Four of these columns hold the roof plate of a small quadcopter above its deck, beside the flight boards.

Requirements:
- The clear height between deck and roof is 23 mm.
- From below, an M3 screw that also clamps an arm enters by 5 mm, on the column's axis.
- From above, an M3 countersunk screw enters by 6 mm on the same axis.
- The roof's edge lies 3.5 mm from the axis; the column must not stand out past it.
- It must be possible to hold the column with a spanner while the lower screw is tightened.
- A hand may push the roof sideways with 100 N. Assume the four columns share it alone.
- Every gram counts, and the frame lands in wet grass.
- Quantity: 3,200 a year.

Hexagon bar brings the spanner flats with it, so the part is turned from 5.5 mm aluminium 6061-T6 bar and anodised. Over the corners it measures 6.35 mm, inside the 7 mm that the roof's edge allows.

Each end has an M3 thread 7 mm deep, which takes the 5 and 6 mm of screw with room to spare. The core holes stop short of each other and leave about 5 mm solid in the middle.

The hexagon is kept for 5.3 mm at each end. Between them a cone leads down to a 4.7 mm waist, which begins where the threads end. The waist saves about 0.25 g a piece.

With 25 N each, bending is greatest at the ends: 25 N × 11.5 mm / 13.1 mm³ = 22 MPa on the bevelled end face, far below yield. Small bevels finish the end faces.

The model, in FreeCAD:

```python
"""Standoff."""

import math
import FreeCAD as App
import Part
from FreeCAD import Vector

STANDOFF_H = 23
M3 = 3
M2_5 = 2.5
M2 = 2
PITCH = {M3: 0.5, M2_5: 0.45, M2: 0.4}
STANDOFF_AF = 5.5
STANDOFF_WAIST = 4.7
STANDOFF_HEX = 5.3  # length of each hexagon
STANDOFF_CONE = 1.7
STANDOFF_RIM = 6.5  # the cones and bevels run out just past the hexagon's corners
STANDOFF_FACE, STANDOFF_BEVEL = 5.3, 0.4
STANDOFF_THREAD = 7


def revolved(points):
    """The solid of revolution about Z of a closed profile of (radius, z) points."""
    profile = Part.makePolygon([Vector(r, 0, z) for r, z in points + points[:1]])
    return Part.Face(profile).revolve(Vector(0, 0, 0), Vector(0, 0, 1), 360)


def tapped_hole(d, depth):
    """A blind thread from z = 0 down, with its core hole three pitches deeper and the drill's point."""
    core, floor = (d - PITCH[d]) / 2, -depth - 3 * PITCH[d]
    return revolved([(0, 0), (d / 2, 0), (d / 2, -depth), (core, -depth), (core, floor), (0, floor - core * math.tan(math.radians(20)))])


rim, face, bevel = STANDOFF_RIM / 2, STANDOFF_FACE / 2, STANDOFF_BEVEL
waist, low, high = STANDOFF_WAIST / 2, STANDOFF_HEX, STANDOFF_H - STANDOFF_HEX

corner = STANDOFF_AF / 2 / math.cos(math.radians(30))
corners = [Vector(corner * math.cos(math.radians(60 * i)), corner * math.sin(math.radians(60 * i)), 0) for i in range(6)]
hexagon = Part.Face(Part.makePolygon(corners + corners[:1])).extrude(Vector(0, 0, STANDOFF_H))

turned = revolved([(0, 0), (face, 0), (rim, bevel), (rim, low), (waist, low + STANDOFF_CONE), (waist, high - STANDOFF_CONE), (rim, high),
                   (rim, STANDOFF_H - bevel), (face, STANDOFF_H), (0, STANDOFF_H)])
standoff = hexagon.common(turned)

hole = tapped_hole(M3, STANDOFF_THREAD)
standoff = standoff.cut(hole.translated(Vector(0, 0, STANDOFF_H)))
standoff = standoff.cut(hole.rotated(Vector(0, 0, 0), Vector(1, 0, 0), 180))

result = standoff
Part.show(result)
```
